A pneumatic wheel has a split rim, and this is the loose half, taken off to change the tyre. Zero is the outer face of the tyre's bead, plus is away from the tyre; sizes in mm.

The bead sits on 165, and the flange outside it should be 188 across. The fixed half's seat begins at -28. The hub has a guiding edge 159 across from 0 to 8, with eight M5 tapped holes on a 148 circle. A motor cover lies on that edge, 4 thick and 158.6 across, and must stay in place when your part comes off. Inside 137 the cover rises into a dome. The bolts are M5 x 16 and pass through the cover's edge.

Air at 2.5 bar, held by an inner tube, pushes the part outward with about 6 kN. It's used outdoors, in mud and wet grass. 5,000 a year.

One ring has to seat the bead, hold it sideways and reach in to the bolts. A380 die casting forms that stepped section with walls of 3 to 4.5 mm; bore, bead seat and faces are then turned, and powder coat keeps the wet off. The bore is masked and greased instead, since a coat of 0.06 to 0.1 mm would fill its play on the hub. The face at 12 mm and a 10 mm spot round each bolt hole are masked too, since a coat creeps under the bolts' clamp and lets them slacken.

The barrel under the tyre is 3 mm thick and slides over the hub's edge with 0.04 mm of play a side. It ends 0.3 mm short of the fixed half, so the bolts clamp the flange and not the barrel's end.

An inward flange, 4.5 mm thick, lies on the cover's edge at 12 mm. Its 139 mm bore clears the dome. Eight 5.5 mm holes share the air's push at about 0.75 kN a bolt, and each bolt reaches 7.5 mm into the hub. The outer flange ends in a lip 7 mm high.

If the bolts are undone with air in the tyre, 6 kN throws the ring off. A plain ring wouldn't warn of it, so "DEFLATE FIRST" stands between two bolt heads, in letters 4 mm high, sunk 0.5 mm into the turned face at 16.5 mm. They are milled before the coat, in bold strokes that 0.1 mm of it doesn't fill.

CAD program (build123d, mm):

```python
"""W1 rim ring."""

import math
from copy import deepcopy
from types import SimpleNamespace as Sizes
from build123d import *

SLIP = 0.04  # play of a spigot, a side
LEAD_IN = 0.5
DRAFT = 1.5  # degrees, die castings
CAST_R = 1.5  # inside corners of castings
SPIGOT_T = 2.5
RING_STOP = 0.5
PILOT_STEP = 0.5
REAR_SCREWS_OUT = 5
M5 = Sizes(d=5, pitch=0.8, drill=4.2, clear=5.5)
LARGE = Sizes(name="Large", poles=40, slots=36, stator_r=61, slot_r=36.5, bore_r=33, tooth=4.2, magnet_t=3, ring_r=68, tab=0)
HEAVY = Sizes(name="Large", bearing="BEARING 6005", d=25, outer=47, tight=0.023, width=12, race=32, seal=35, shim=35, collar=34, seat=30, end=24, flats=20,
              key_w=8, key_h=7, key_depth=4, clip_d=28.6, clip_t=1.5, groove_w=1.6, hub_r=21.5, wall=4, boss_r=27.5)
SEAL_T, SEAL_GAP, SEAL_LIP = 4, 0.5, 1.5
SHIM_T = 0.5  # picked from 0.3 to 0.7 at assembly, for 0.1 of end play at most
CLIP_LAND = 2.2  # beyond the circlip's groove


def core(name, frame, shaft, stack, seat, bearing, tail, key, turns, wire, through=False):
    """A motor, z = 0 at the middle of its stack. seat, bearing: where the carrier's and the front bearing's seats begin.

    key: its form and length. turns: on each tooth. wire: strands in hand, and their diameter; with the enamel they take 78% of the coil's room at most.
    """
    leads = -stack / 2 - 5
    rear = -bearing if through else leads - 6
    boss = rear - shaft.width - SEAL_GAP - SEAL_T - SEAL_LIP
    clip = stack / 2 + 3 if through else bearing - CLIP_LAND - shaft.groove_w
    return Sizes(name=name, frame=frame, shaft=shaft, stack=stack, seat=seat, bearing=bearing, key=key, turns=turns, wire=wire, leads=leads, rear=rear,
                 shoulder=rear + SHIM_T, boss=boss, end=boss - tail, clip=clip, nose=bearing + shaft.width + 0.5, through=through)


LARGE_CORE = core("Large", LARGE, HEAVY, stack=50, seat=-14, bearing=18, tail=30, key=("A", 25), turns=14, wire=(4, 0.63))
W1 = Sizes(name="W1", core=LARGE_CORE, shift=-6, r=168.5, face=35.5, rear=36, seat=82.5, screws=8,
           x=0, y=0, swing=-13, clock=29, rated=17, peak=51, rpm=180, load=300, kg=9.5)
RIM = Sizes(r=94, bead=28, lip=35, lip_r=88, wall=3, motor_r=70.2, web=(2, -1.5), waist_r=70.8, flange_r=52)
RIM_JOINT = Sizes(flange_t=8, bolt_r=74, ring_r=69.5, ring_t=4.5, gap=0.3, boss_r=4.4, boss_h=4)
WARNING = Sizes(text="DEFLATE FIRST", font=5.6, depth=0.5)  # this font size gives capitals 4 high


def rear_cover(w, r):
    """The cover on the axle's side: a dome that clears the Hall board, and a ribbed boss."""
    c, s, edge = w.core, w.core.shaft, 4
    mouth, top = -c.rear - w.shift - w.rear, -c.boss - w.shift - w.rear
    roof, spigot, boss_r = max(mouth + 2, 0.5), c.frame.ring_r + PILOT_STEP, s.boss_r
    deck = roof + s.wall
    dome = [(spigot, edge, 1), (spigot - 2, deck, 2)] if deck > edge else []
    boss = [(boss_r + 0.5, deck, CAST_R), (boss_r, top - 3, 2)] if top > deck else []  # a flat cover has its boss inside
    return Sizes(wheel=w, r=r, spigot=spigot, mouth=mouth, top=top, closed=False, screws=w.screws, screw_r=spigot + REAR_SCREWS_OUT, head=edge, sunk=None, relief=None,
                 outside=[(r - LEAD_IN, edge), *dome, *boss, (s.seal / 2 + 2, top)],
                 ceiling=[(boss_r + (roof - mouth) * 0.05, roof, 0.8), (spigot - SPIGOT_T - 1.5, roof, CAST_R)],
                 ribs=(w.screws, 3, [(boss_r - 2, deck - 1), (boss_r - 2, top - 3.5), (spigot - 8, deck - 1)]) if top > deck else None)


def front_cover(w, r, outside, ceiling, screw_r, head, sunk, relief=None, spigot=None, screws=None):
    """The closed cover, with gussets round its bearing boss."""
    c, s = w.core, w.core.shaft
    mouth, top, boss_r = c.bearing + w.shift - w.face, outside[-1][1], s.boss_r
    roof = top - s.wall
    foot = max(mouth + 4, c.stack / 2 + w.shift - w.face + 8)
    return Sizes(wheel=w, r=r, spigot=spigot or c.frame.ring_r - RING_STOP, mouth=mouth, top=top, closed=True, screws=screws or w.screws,
                 screw_r=screw_r, head=head, sunk=sunk, relief=relief, outside=outside,
                 ceiling=[(boss_r + (roof - mouth) * math.tan(math.radians(DRAFT)), roof, CAST_R), *[(x, roof - drop, 2) for x, drop in ceiling]],
                 ribs=(6, 3, [(boss_r - 1, roof + 1), (boss_r - 1, foot), (c.frame.stator_r - 13, roof + 1)]))


W1.front = front_cover(W1, 72.5, [(72, 2), (54, 10, 6)], [(48.8, 0)], screw_r=58, head=4.5, sunk="bore", relief=(55.5, 63, 3, 10), spigot=RIM.flange_r, screws=4)
W1.back = rear_cover(W1, W1.seat - RIM.wall - 0.2)  # tyre and rim ring pass over it, so a puncture is mended with the motor shut
W1.back.screws, W1.back.screw_r, W1.back.sunk = 4, RIM_JOINT.bolt_r, "cone"


def outline(points, plane=Plane.XZ):
    """A closed outline; a third number rounds that corner."""
    with BuildSketch(plane) as sketch:
        Polygon(*[p[:2] for p in points], align=None)
        for u, v, radius in (p for p in points if len(p) == 3):
            fillet(sketch.vertices().sort_by_distance((u, v, 0))[0], radius)
    return sketch.sketch


def round_about(shape, count, start=0):
    return [deepcopy(Rot(0, 0, start + 360 * k / count) * shape) for k in range(count)]


def rim_bolts(z):
    return round_about(Pos(RIM_JOINT.bolt_r, 0, z), W1.screws, 180 / W1.screws)


def rim_ring_lines():
    """The loose rear half of the rim, z = 0 against the bead; its flange is bolted to the hub through the rear cover's edge."""
    r, lip, foot, j = W1.seat - RIM.wall + SLIP, RIM.lip - RIM.bead, RIM_JOINT.gap - RIM.bead, RIM_JOINT
    under = W1.rear - RIM.bead + W1.back.head
    top = under + j.ring_t
    return Sizes(bore=[(r + LEAD_IN, foot), (r, foot + LEAD_IN), (r, under), (j.ring_r, under)], edge=[(RIM.r, lip - 1), (RIM.r, 2), (RIM.r - 2, 0)], top=top,
                 hollow=[(j.ring_r + 0.25, top), (r + 3.1, top, 2), (r + 3.8, RIM.wall, 1.2), (RIM.lip_r + 1.5, RIM.wall, 1.2), (RIM.lip_r + 2, lip, 1.2), (RIM.r - 1, lip)],
                 seat=[(W1.seat, 0), (W1.seat, foot + 0.3), (W1.seat - 0.3, foot)])


lines = rim_ring_lines()
with BuildPart() as part:
    revolve(outline(lines.bore + lines.hollow + lines.edge + lines.seat), Axis.Z)
    with Locations(*rim_bolts(lines.top)):
        Hole(M5.clear / 2, RIM_JOINT.ring_t + 1)
    with BuildSketch(Plane.XY.offset(lines.top)):  # the warning, midway between two bolt heads
        with Locations((0, RIM_JOINT.bolt_r)):
            Text(WARNING.text, WARNING.font, font_style=FontStyle.BOLD)
    extrude(amount=-WARNING.depth, mode=Mode.SUBTRACT)

result = part.part
```
